The battery drawer of our patrol robot slides in from the front over a 3 mm aluminium floor. It rests on two guides, 100 mm either side of the middle. Please design the guide; six are needed a year.

Lengths run rearward from the drawer's front locking screw:

- The painted steel tray reaches from -19 to 373 mm and weighs about 50 kg loaded.
- Its M5 locking screw passes down through the guide at 0.
- At 363 mm another M5 screw passes through. It holds a 12 mm keeper post that stands on the guide.
- The floor has 4.5 mm holes at 65 and 280 mm, open from below, to hold the guide.
- Under the tray, screw ends stand down 4 mm and must clear the floor.

One person should be able to pull the drawer without grease. Rain may drip in.

Acetal slides on painted steel without grease and doesn't mind water. At a friction of about 0.2, the 50 kg drawer takes roughly 100 N to pull.

The guide is a flat strip, 30 × 392 × 10 mm, as long as the tray so that it carries it from end to end. A flat strip can be cut by laser, holes included, with no set-up worth mentioning for six pieces. The two holes drawn at 4 mm stand for M4 threads: they are cut at 3.3 mm and then tapped.

The 10 mm thickness does two jobs. It lifts the tray so that the 4 mm screw ends clear the floor by 6 mm. It also gives an M4 × 12 screw from below 9 mm of thread in the plastic, so no nut or head stands in the tray's way.

The holes at 0 and 363 mm are 6.2 mm for M5 screws, which leaves room for the welded floor's error.

The model, in CadQuery:

```python
"""Tray guide. It lies on the floor at z = 0, with y rearward; the front locking screw, the brief's 0, is at y = -325."""

import cadquery as cq

LOOSE = 6.2  # a hole in which an M4 or M5 screw can be set, or take up a weldment's error

FRONT_Y = -325
GUIDE_T, TRAY_Y = 10, (-344, 48)
GUIDE_SCREWS = [(0, -260), (0, -45)]
LOCK_SCREWS = [(0, FRONT_Y)]
KEEPERS = [(0, TRAY_Y[1] - 10)]

plate = (
    cq.Workplane("XY")
    .center(0, (TRAY_Y[0] + TRAY_Y[1]) / 2)
    .rect(30, TRAY_Y[1] - TRAY_Y[0])
    .extrude(GUIDE_T)
    .edges("|Z")
    .fillet(4)
    .faces(">Z")
    .workplane(origin=(0, 0, 0))
    .pushPoints(GUIDE_SCREWS)
    .hole(4)
    .pushPoints(LOCK_SCREWS + KEEPERS)
    .hole(LOOSE)
)

result = plate
```
